Hollow shaft that takes a robot's fourth-axis drive along the forearm, from a belt pulley to a reducer. Positions run forward from the rear face of its ball bearing.

- Bearing: 35 x 62 x 14, from 0 to 14 mm; it also places the shaft lengthwise.
- Pulley: bore 35 mm with a 6 mm keyway, from −15.5 to 0.
- Reducer's input hub: bore 35 mm with a 6 mm keyway, mouth at 365 mm, 18 mm deep. It has a bearing of its own.
- Keys: 6 x 4 x 10.
- A cable sleeve of Ø22.2 turns slowly inside. Its 20 x 27 x 4 bearing sits in this shaft, from −17 to −13 mm.
- Peak torque 7.5 N m, belt pull about 300 N, up to 2,500 rpm.
- Dry inside the forearm; 400 a year.

The sleeve inside and the two 35 mm bores outside settle the section. I take drawn C45 tube of 38.1 mm with a 25.4 mm bore: 1.6 mm clear of the sleeve all round, with 1.55 mm a side outside to leave shoulders when both ends are turned to 35 mm.

The shaft is 399 mm long. The rear journal ends at a shoulder at 16.5 mm, 2.5 mm in front of the bearing, and the pulley sits against the bearing from behind. Alone, that shoulder is too low for the bearing: it is 38.1 mm across, and a bearing of this size wants about 39.6 mm, as the chamfer in its bore takes 1 mm or more of the 1.55 mm height. So a steel ring of 35 x 42 x 2.5 fills the gap between shoulder and bearing, and touches only the bearing's inner ring. It is a piece of its own: I ask the forearm's designer to add it, with a bore that slides on the journal, and to have it put on before the bearing. The front end stops 1 mm short of the hub's floor, so the hub never pushes on the bearing. A counterbore of 27 mm, 4 mm deep, takes the sleeve's bearing.

Each journal has a closed keyseat 2.4 mm deep, which leaves 2.4 mm of wall, and 1.6 mm where the rear one's end lies over the counterbore. Taken as a plain tube of 1.6 mm wall, it sees 4 MPa at 7.5 N m, so strength decides nothing here. Journals and bearing seat are ground after the keyseats are milled, and the shaft is blackened.

CAD program (build123d, mm):

```python
"""Drive shaft. z runs forward from its rear end; the rear face of the ball bearing, the brief's zero, lies at z = 17."""

import math
from types import SimpleNamespace as Sizes
from build123d import *

X = Vector(1, 0, 0)


def polar(r, angle):
    return r * math.cos(math.radians(angle)), r * math.sin(math.radians(angle))


def ring(d, count, start=0):
    return [polar(d / 2, start + k * 360 / count) for k in range(count)]


def both_v(points):
    return [(u, s * v) for u, v in points for s in (1, -1)]


BEARINGS = {"6900": (10, 22, 6), "6704": (20, 27, 4), "6007": (35, 62, 14), "6814": (70, 90, 10)}
LEAD_IN = 0.5
FIT = 0.04
TIGHT = 0.008
WORLD = Location()
J4_MOTOR = Sizes(name="AC servo motor 220 V 750 W 2.4 N m, frame 80, short shaft, with 24 V brake and absolute encoder", frame=80, length=118, cap=26, flange=8, spigot=70, boss=3,
                 circle=90, screw=5, shaft=16, reach=20.5, shoulder=6.5, end_screw=0, plugs=[(99, 11, 39, 0), (111, 11, 39, 0)], grams=2600)
J4_WAVE = Sizes(name="flat hollow strain wave reducer 32, ratio 50, 99 N m", ratio=50, output=88, nose=3, hub=84, hub_l=13, body=112, rim=138, flats=138, flange=(22, 34), spigot=90, length=44, cup=80, cup_l=35,
                shaft=46, bore=25, holes=ring(125, 8, 22.5), hole=6, tapped=False, taps=ring(66, 12), tap=5, tap_depth=10, pins=both_v([polar(28, 15)]), pin=5, rings=(76, 100), grams=2700)
ROOT_X = 185
PULLEY_W = 11
PULLEY_FLANGE = 1.5
BELT_OFFSET = J4_MOTOR.shoulder + PULLEY_FLANGE  # from a motor's flange to its pulley's teeth
END_X = 606
BELT_ROOM_X = 209
SHAFT_D, SHAFT_BORE, SHAFT_JOURNAL, SHAFT_KEY, END_GAP = 38.1, 25.4, 35, (6, 4, 10), 1
SHAFT_X, J4_FACE_X, HUB_DEPTH, J4_HUB_END = ROOT_X + 7, END_X + J4_WAVE.flange[1], 18, 66
SHAFT_L = J4_FACE_X - J4_HUB_END + HUB_DEPTH - END_GAP - SHAFT_X


def outline(points):
    """A face through corners (u, v) or (u, v, radius)."""
    with BuildSketch() as sketch:
        corners = [p[:2] for p in points]
        turning = sum(a[0] * b[1] - b[0] * a[1] for a, b in zip(corners, corners[1:] + corners[:1]))
        Polygon(*(corners if turning > 0 else corners[::-1]), align=None)
        for u, v, *radius in points:
            if radius:
                fillet(sketch.vertices().sort_by_distance((u, v, 0))[0], radius[0])
    return sketch.face()


def round_ends(r0, r1, length):
    """Two circles, at the origin and along the first axis, joined by their tangents."""
    angle = math.degrees(math.acos((r0 - r1) / length))
    (u0, v0), (u1, v1) = polar(r0, angle), polar(r1, angle)
    with BuildSketch() as sketch:
        with BuildLine():
            ThreePointArc((u0, v0), (-r0, 0), (u0, -v0))
            Line((u0, -v0), (length + u1, -v1))
            ThreePointArc((length + u1, -v1), (length + r1, 0), (length + u1, v1))
            Line((length + u1, v1), (u0, v0))
        make_face()
    return sketch.face()


def turned(profile, place=WORLD, mode=Mode.ADD):
    """Revolves a half section (radius, height) about the z axis of place."""
    revolve(place * (Plane.XZ * outline(profile)), Axis(place.position, Plane(place).z_dir), mode=mode)


def eased(profile, *corners, by=LEAD_IN):
    """The half section with a chamfer at each of those corners."""
    out = []
    for k, p in enumerate(profile):
        ends = [Vector(*q[:2]) - Vector(*p[:2]) for q in (profile[k - 1], profile[(k + 1) % len(profile)])]
        out += [tuple(Vector(*p) + e.normalized() * by)[:2] for e in ends] if k in corners else [p]
    return out


def slot(length, width, at=(0, 0), angle=0):
    return Pos(*at) * Rot(0, 0, angle) * Pos((width - length) / 2, 0) * round_ends(width / 2, width / 2, length - width)


SHOULDER_RING = (35, 42, 2.5)  # a loose steel ring between shoulder and ball bearing, as the tube's own shoulder is too low for the bearing
SHAFT_SEATS = (BELT_ROOM_X + BEARINGS["6007"][2] + SHOULDER_RING[2] - SHAFT_X, SHAFT_L - HUB_DEPTH - 6)  # where the journals end
SHAFT_KEYS = (ROOT_X + BELT_OFFSET + PULLEY_W / 2 + 1.5 - SHAFT_X, SHAFT_L - HUB_DEPTH / 2)


def keyseat(key, shaft, z):
    """A shaft's closed keyseat toward +x."""
    width, height, length = key
    depth = 0.6 * height
    extrude(Plane.YZ.offset(shaft / 2 - depth) * slot(length + FIT, width, (0, z), 90), depth + 1, dir=X, mode=Mode.SUBTRACT)


with BuildPart() as shaft:
    journal, seat, width = (SHAFT_JOURNAL + TIGHT) / 2, (BEARINGS["6704"][1] - TIGHT) / 2, BEARINGS["6704"][2]
    turned(eased([(seat, 0), (journal, 0), (journal, SHAFT_SEATS[0]), (SHAFT_D / 2, SHAFT_SEATS[0]), (SHAFT_D / 2, SHAFT_SEATS[1]), (journal, SHAFT_SEATS[1]), (journal, SHAFT_L),
                  (SHAFT_BORE / 2, SHAFT_L), (SHAFT_BORE / 2, width), (seat, width)], 0, 1, 6))
    for z in SHAFT_KEYS:
        keyseat(SHAFT_KEY, SHAFT_JOURNAL, z)

result = shaft.part
```
